Last piece of a robot's wrist: it joins the torch's adapter to the turning ring gear and lets the torch cable through. z is measured along the turning axis (J6) from the wrist's tilting axis (J5), downward negative.

- Ring gear: end face at z = −99, six M3 threads on a 52.5 mm circle.
- Crossed roller bearing: bore 60, z = −102 to −94. The same screws must clamp its inner ring against the gear.
- Shaft seal: runs on 65 mm, between z = −107.5 and −103.5.
- Adapter: seats at z = −110 and centres on 65 mm over the last 1.5 mm. Six M4 screws on 56 mm, midway between the M3 screws; a 3 mm dowel on the same circle, 15° from one of them.
- A fixed sleeve of 44 mm stands in the middle.
- Up to 24 N m of turning torque and 56 N m of bending.
- Spatter outside, grease inside.

600 are needed a year.

Between the sleeve and the seal's 65 mm there is a ring only 10 mm wide for twelve screws and a dowel. Its M4 threads and thin walls call for steel: pre-hardened 42CrMo4, turned from tube, drilled, tapped and blackened. At about 30 HRC that is too soft for the seal's lip with welding dust outside, and turning leaves a spiral that can pump grease out. So the 65 mm running face is induction-hardened to at least 50 HRC before the finishing cuts, and plunge-ground after them.

The bore is 45 mm, 0.5 mm clear of the sleeve. The disc is 65 mm across and 8 mm thick; a 60 mm spigot above it enters the bearing. The spigot ends at z = −99.2, 0.2 mm short of the gear. So the M3 screws pull the shoulder onto the bearing's inner ring, and don't close metal on metal first.

At 2.2 kN each, the six M3 screws hold 6 × 2,200 N × 0.12 × 31 mm = 49 N m by friction on the bearing's inner ring, against 24. Their heads are sunk 3.5 mm, so the adapter seats flat. Bending loads the worst M4 with 4 × 56 / (6 × 0.056) = 670 N. The M4 threads are blind, so grease stays in.

CAD program (build123d, mm):

```python
"""Tool flange."""

import math
from typing import NamedTuple
from build123d import *

FLANGE_DROP = 110  # J5 to the tool flange
PX = (1, 0, 0)
PY = (0, 1, 0)
NZ = (0, 0, -1)
LEAD_IN = 0.6  # chamfer at the mouth of each seat
DRILL_POINT = 140
PITCH = {2.5: 0.45, 3: 0.5, 4: 0.7, 5: 0.8, 6: 1, 8: 1.25, 10: 1.5, 12: 1.75}  # ISO 261, coarse
CLEAR = {3: 3.4, 4: 4.5, 5: 5.5, 6: 6.6, 8: 9, 10: 11, 12: 13.5, 16: 18}  # ISO 273, medium; M16 has 0.5 mm more


def on(point, out, along=None):
    """A place at point whose z axis points along out."""
    out = Vector(out)
    return Plane(origin=point, z_dir=out, x_dir=along or (PY if abs(out.X) > 0.99 else Vector(PY).cross(out) if abs(out.Y) < 0.01 else PX)).location


def polar(r, degrees, centre=(0, 0)):
    return centre[0] + r * math.cos(math.radians(degrees)), centre[1] + r * math.sin(math.radians(degrees))


def circle_of(count, diameter, start=0.0, centre=(0, 0)):
    return [polar(diameter / 2, start + 360 * k / count, centre) for k in range(count)]


def at_z(z, spots):
    return [(u, v, z) for u, v in spots]


def bends(corners):
    """For each corner (u, v, radius): the unit ways in and out, and its radius."""
    points = [Vector(c[0], c[1]) for c in corners]
    return [(p, (p - points[k - 1]).normalized(), (points[(k + 1) % len(points)] - p).normalized(), c[2] if len(c) > 2 else 0) for k, (p, c) in enumerate(zip(points, corners))]


def path(corners):
    """The closed run round the corners, as lines (a, b) and arcs (a, middle, b, radius; negative clockwise)."""
    marks = []
    for p, way_in, way_out, r in bends(corners):
        turn = math.atan2(way_in.cross(way_out).Z, way_in.dot(way_out))
        leg = r * math.tan(abs(turn) / 2)
        middle = p + (way_out - way_in).normalized() * r * (1 / math.cos(turn / 2) - 1) if leg > 1e-6 else None
        marks.append((p - way_in * leg, middle, p + way_out * leg, math.copysign(r, turn)))
    run = []
    for (a, middle, b, r), following in zip(marks, marks[1:] + marks[:1]):
        if middle is not None:
            run.append((a, middle, b, r))
        if (following[0] - b).length > 1e-5:
            run.append((b, following[0]))
    return run


def outline(corners):
    """A sketch face through corners (u, v) or (u, v, radius)."""
    return Face(Wire([Edge.make_line(*s) if len(s) == 2 else Edge.make_three_point_arc(*s[:3]) for s in path(corners)]))


def half_section(profile):
    """A profile of (radius, z) for a revolve about Z."""
    return Plane.XZ * outline(profile)


class Bore(NamedTuple):
    """A round recess or spot face, from its floor up. cored: what is open already. A seat gets a lead-in."""
    name: str
    spots: list
    out: tuple
    d: float
    height: float
    cored: float = 0
    seat: bool = False

    def solids(self):
        r, h = self.d / 2, self.height
        mouth = [(r, h - LEAD_IN), (r + LEAD_IN, h)] if self.seat else [(r, h)]
        tool = Solid.revolve(half_section([(0, 0), (r, 0), *mouth, (0, h)]), 360, Axis.Z)
        return [tool.moved(on(p, self.out)) for p in self.spots]


class Drill(NamedTuple):
    """A drilled or reamed hole, from its mouth down."""
    name: str
    spots: list
    out: tuple
    d: float
    depth: float
    ream: bool = False
    flat: bool = False
    point: float = DRILL_POINT

    @property
    def pilot(self):
        return round(self.d - 0.2, 1) if self.ream else self.d

    @property
    def drilled(self):
        return self.depth + self.ream * (0.6 if self.flat else 1)

    def solids(self):
        r, pilot = self.d / 2, self.pilot / 2
        under = [(pilot, -self.depth), (pilot, -self.drilled)] if self.ream else []
        tool = Solid.revolve(half_section([(0, 0), (r, 0), (r, -self.depth), *under, (0, -self.drilled - (0 if self.flat else point_of(self.pilot, self.point)))]), 360, Axis.Z)
        return [tool.moved(on(p, self.out)) for p in self.spots]


class Tap(NamedTuple):
    """A tapped hole, from its mouth down; the drill goes three pitches further."""
    name: str
    spots: list
    out: tuple
    d: float
    depth: float
    fine: float = 0

    @property
    def pitch(self):
        return self.fine or PITCH[self.d]

    @property
    def core(self):
        return round(self.d - self.pitch + 0.01, 1)

    @property
    def drilled(self):
        return self.depth + 3 * self.pitch

    def solids(self):
        r, core = self.d / 2, self.core / 2
        profile = [(0, 0), (r, 0), (r, -self.depth), (core, -self.depth), (core, -self.drilled), (0, -self.drilled - point_of(self.core))]
        tool = Solid.revolve(half_section(profile), 360, Axis.Z)
        return [tool.moved(on(p, self.out)) for p in self.spots]


def point_of(d, angle=DRILL_POINT):
    return d / 2 / math.tan(math.radians(angle / 2))


def machine(features):
    """Takes the features from the part being built."""
    if features:
        add([solid for feature in features for solid in feature.solids()], mode=Mode.SUBTRACT)


J6_BEARING, J6_BEARING_Z, J6_SEAL = (60, 76, 8), -102, (65, 75, 4)
PASSAGE = 45  # for the torch cable, through J6
FLANGE_JOINT, FLANGE_HEAD_Z = -99, -106.5
FLANGE_TOP = FLANGE_JOINT - 0.2  # short of the ring gear, so that their screws clamp the inner ring of the J6 bearing
FLANGE_SCREWS, TOOL_SCREWS, TOOL_PIN = circle_of(6, 52.5), circle_of(6, 56, 30), polar(28, 15)
FLANGE_PROFILE = [(PASSAGE / 2 + 0.5, -FLANGE_DROP), (J6_SEAL[0] / 2 - 0.5, -FLANGE_DROP), (J6_SEAL[0] / 2, -FLANGE_DROP + 0.5), (J6_SEAL[0] / 2, J6_BEARING_Z), (J6_BEARING[0] / 2, J6_BEARING_Z), (J6_BEARING[0] / 2, FLANGE_TOP - 0.4),
                  (J6_BEARING[0] / 2 - 0.4, FLANGE_TOP), (PASSAGE / 2, FLANGE_TOP), (PASSAGE / 2, -FLANGE_DROP + 0.5)]
FLANGE_CUTS = [Drill("screws", at_z(-FLANGE_DROP, FLANGE_SCREWS), NZ, CLEAR[3], 12), Bore("heads", at_z(FLANGE_HEAD_Z, FLANGE_SCREWS), NZ, 6, FLANGE_DROP + FLANGE_HEAD_Z),
               Tap("tool", at_z(-FLANGE_DROP, TOOL_SCREWS), NZ, 4, 6.5), Drill("pin", at_z(-FLANGE_DROP, [TOOL_PIN]), NZ, 3, 5.5, ream=True)]
profile = FLANGE_PROFILE
features = FLANGE_CUTS

with BuildPart() as part:
    revolve(half_section(profile), Axis.Z)
    machine(features)

result = part.part
```
